A table for squaring steel sheets slopes two ways, so each of its legs has its own length. This one stands on a foot plate, whose top is the datum, and carries a bearer whose underside crosses the leg's axis at 756.4 mm. From there the underside rises at 17° across the table and falls at 5° along it. The bearer is a tube 70 mm wide across the table, with edges rounded to 9 mm; its low side lies 17 mm from the leg's axis, measured level. Braces of 50 mm height meet the leg on two neighbouring sides, centred 95 mm up. The leg bears about a quarter of 250 kg, and someone may lean on the table with 300 N sideways at this leg. Foot plate and bearer are of steel. The table stands indoors, and 40 legs of this length are needed a year.

A square tube, welded all round to foot plate and bearer, is the natural leg, and I match it to the 50 mm braces: 50 × 50 × 4 mm in S235. The weight, some 0.6 kN, is nothing to it. The sideways push counts. Above the braces the leg stands free for 636 mm, so 300 N bends it with 191 N m, about 19 MPa, and the top moves half a millimetre.

The bottom is sawn square. The top is sawn in one cut to both slopes, 17° and 5°, so that the bearer lies flat on it. On the low side the tube stands 8 mm out from under the bearer, so its 4 mm wall has nothing above it there. With the bearer's rounded edge the gap is 7 mm, too wide for a weld to bridge. So a steel bar of 8 × 8 mm, 50 mm long, lies on that wall and fills the 8 mm to the bearer's side. It is welded to the tube first, and to the bearer when the leg is welded in. On the axis the leg is 756.4 mm long; its highest corner is 9 mm more.

A 5 mm hole in one side, 240 mm up, lets hot air out while the second end is welded. Without it the closing weld would blow out.

CAD program (FreeCAD, mm):

```python
"""Far high leg."""

import math

import FreeCAD as App
import Part
from FreeCAD import Vector

PAD_T = 6.35
HEAVY_T = 25.4


class TABLE:
    legs = (990, 1300)
    tube = 50
    wall = 4
    r = 6
    brace_z = 120
    height = 652
    rise = 17
    fall = 5
    overhang = 45


class TOP:
    t = PAD_T
    rim = (6, 50)
    bearer = (70, 50, 1600)


def grid(xs, ys, zs):
    return [Vector(x, y, z) for x in xs for y in ys for z in zs]


def rounded_bar(side, r, height):
    """A square bar on the leg's axis, with its long edges rounded."""
    bar = Part.makeBox(side, side, height, Vector(-side / 2, -side / 2, 0))
    return bar.makeFillet(r, [e for e in bar.Edges if e.BoundBox.ZLength > height / 2])


TOP_NORMAL = Vector(-math.tan(math.radians(TABLE.rise)), math.tan(math.radians(TABLE.fall)), 1).normalize()
TOP_ALONG = Vector(0, 1, -math.tan(math.radians(TABLE.fall))).normalize()
TOP_TURN = App.Rotation(TOP_ALONG.cross(TOP_NORMAL), TOP_ALONG, TOP_NORMAL, "ZXY")
BEARER_X = TOP.rim[0] + TOP.bearer[0] / 2
TOP_ORIGIN = App.Placement(Vector(0, 0, TABLE.height), TOP_TURN).multVec(Vector(-BEARER_X, -TABLE.overhang, -TOP.t))  # the sheet's underside
LEG_SPOTS = grid((0, TABLE.legs[0]), (0, TABLE.legs[1]), [0])
LEG_CUT = TOP_ORIGIN - TOP_NORMAL * TOP.bearer[1]


def leg_length(k):
    """From the foot to the bearer, along the leg's axis."""
    return (LEG_CUT - LEG_SPOTS[k]).dot(TOP_NORMAL) / TOP_NORMAL.z - HEAVY_T


LEG_VENT = Part.makeCylinder(5 / 2, TABLE.wall + 1, Vector(0, TABLE.tube / 2, 2 * TABLE.brace_z), Vector(0, -1, 0))


class FILLER:  # square bar on the wall that the bearer misses
    w = 8
    side = 17  # the bearer's low side from the leg's axis, level


k = 3

length = leg_length(k) + TABLE.tube
leg = rounded_bar(TABLE.tube, TABLE.r, length)
leg = leg.cut(rounded_bar(TABLE.tube - 2 * TABLE.wall, TABLE.r - TABLE.wall, length))

# slanted top end
leg_top = App.Placement(Vector(0, 0, leg_length(k)), TOP_TURN).toMatrix()
waste = Part.makeBox(4 * TABLE.tube, 4 * TABLE.tube, 4 * TABLE.tube, Vector(-2 * TABLE.tube, -2 * TABLE.tube, 0))
leg = leg.cut(waste.transformed(leg_top))

# welded on; it lies against the bearer's side
filler_x = -FILLER.side / math.cos(math.radians(TABLE.rise))
filler = Part.makeBox(FILLER.w, TABLE.tube, FILLER.w, Vector(filler_x - FILLER.w, -TABLE.tube / 2, 0))
leg = leg.fuse(filler.transformed(leg_top)).removeSplitter()

leg = leg.cut(LEG_VENT)

result = leg
Part.show(result)
```
